An exoskeleton needs a bar that reaches from its back frame over the wearer's right shoulder and holds 25 kg in front of the chest, or 295 N in a step; 50 are needed a year, for outdoor use. From the lower of two M6 frame screws, 42 mm apart in an upright face, the face ends 54 mm up, the shoulder pad's top is about 130 mm up, and the nose must end 90 mm up and 222 mm forward, sloping 35° down. Its flat upper side takes a strap fitting by two M5 screws, 7 and 20 mm from the tip, and the strap pulls 17 mm beyond the tip; the bar must splay outward by 5.5° and offer a second position 21 mm higher for long trunks.

The load hangs about 236 mm ahead of the frame, so the upright sees roughly 295 × 0.23 = 68 N m. A bent tube would need a formed and welded end at both joints. I mill the hook from 7075 plate instead, where foot, curve and nose are one piece.

The section is 16 mm wide and 17 mm deep at the upright. Pockets on both sides leave a 3 mm web and 3 mm flanges, with a section modulus of about 570 mm³ after the edges are chamfered: 68,000 / 570 = 119 MPa. The inner bend has a radius of 60 mm, and the underside passes about 145 mm above the lower screw, clear of the pad's top. The nose tapers to 8 mm and stays solid for its threads.

Four M6 holes, 21 mm apart, serve two screws. Using the other pair lifts the bar by one step. Tipping pulls the upper screw with about 0.8 kN, or 1.3 kN in the raised position, which is little for M6.

The foot's face is bevelled by 5.5°, which gives the splay without a wedge and makes the bar right-handed. It is tumbled and anodised black, with the threads masked.

The model, in CadQuery:

```python
"""Right shoulder bar. X is up and Z forward; the origin is on the foot's face at its lower end, 31 mm below the lower frame screw in the normal position."""

import cadquery as cq

BAR_W = 16
BAR_T = 18
BAR_HOLES = range(10, 74, 21)
BAR_RISE, BAR_REACH, BAR_LEAN, BAR_BEND, BAR_DROOP, BAR_NOSE, BAR_TIP, BAR_SPLAY, BAR_WEB, BAR_HEEL = 194, 117, 16, 60, 35, 128, 8, 5.5, 3, 87
FITTING_LAP = 56
FITTING_HOLES = [(36, 0), (49, 0)]

BAR_END = cq.Location((BAR_RISE, 0, BAR_REACH), (0, 1, 0), -90 - BAR_DROOP) * cq.Location((BAR_NOSE, 0, 0))  # on the nose's tip: X along the nose, Z down into it


def round_corners(sketch, points, r):
    """Fillet the corners of a sketch that lie at the points."""
    for x, y in points:
        sketch.reset().vertices(cq.selectors.NearestToPointSelector((x, y, 0))).fillet(r)
    sketch.reset()


def on_foot(body, side):
    """Turn a body onto the face that lies on the back frame; it is bevelled, so that the bar splays outward."""
    return body.rotate((0, 0, 0), (1, 0, 0), -side * BAR_SPLAY)


def shoulder_bar_blank():
    """An I-section hook, X up and Z forward, which stays clear of the shoulder pad under the full load"""
    ends = [(BAR_END * cq.Location((0, 0, z))).toTuple()[0] for z in (0, BAR_TIP)]
    tip, under = [(x, z) for x, _, z in ends], BAR_RISE - BAR_T
    outer, inner = [(BAR_RISE, -BAR_LEAN), (BAR_RISE, BAR_REACH)], [(under, BAR_REACH + 4), (under, BAR_T - BAR_LEAN)]

    hook = cq.Sketch().polygon(
        [(0, -1), (BAR_HEEL, -1), *outer, *tip, *inner, (BAR_HOLES[-1], BAR_T + 1), (0, BAR_T - 2), (0, -1)]
    )
    for bends, r in ((outer, BAR_BEND + BAR_T), (inner, BAR_BEND), ([(BAR_HEEL, -1)], 10)):
        round_corners(hook, bends, r)

    # the pockets leave a rim and a web of the same thickness
    x0, x1, z0, z1 = BAR_HEEL + 10, BAR_RISE, -BAR_LEAN, BAR_REACH + 10
    pocket = (
        cq.Sketch()
        .face(hook.wires().val().offset2D(-BAR_WEB)[0])
        .polygon([(x0, z0), (x1, z0), (x1, z1), (x0, z1), (x0, z0)], mode="i")
        .reset()
    )

    round_corners(hook, [tip[1], (0, BAR_T - 2)], 3)
    blank = (
        cq.Workplane("XZ")
        .placeSketch(hook)
        .extrude(BAR_W / 2, both=True)
        .faces("|Y")
        .edges()
        .chamfer(1.5)
    )
    for way in (-1, 1):
        blank = blank.cut(
            cq.Workplane("XZ")
            .workplane(offset=way * BAR_WEB / 2)
            .placeSketch(pocket)
            .extrude(way * BAR_W / 2)
            .edges("|Y and (<X or >Z)")
            .fillet(3.2)
        )
    return blank


side = -1

below_foot = (
    cq.Workplane("XY")
    .box(BAR_HEEL + 10 + BAR_T, 2 * BAR_W, 2 * BAR_T, centered=(False, True, False))
    .translate((-BAR_T, 0, -2 * BAR_T))
    .edges("|Y")
    .fillet(12)
)
frame_holes = cq.Workplane("XY").pushPoints([(x, 0) for x in BAR_HOLES]).circle(6 / 2).extrude(BAR_T + 3)
fitting_holes = (
    cq.Workplane(cq.Plane(BAR_END))
    .pushPoints([(x - FITTING_LAP, y) for x, y in FITTING_HOLES])
    .circle(5 / 2)
    .extrude(BAR_T)
)

result = (
    shoulder_bar_blank()
    .cut(on_foot(below_foot, side))
    .cut(on_foot(frame_holes, side))
    .cut(fitting_holes)
)
```
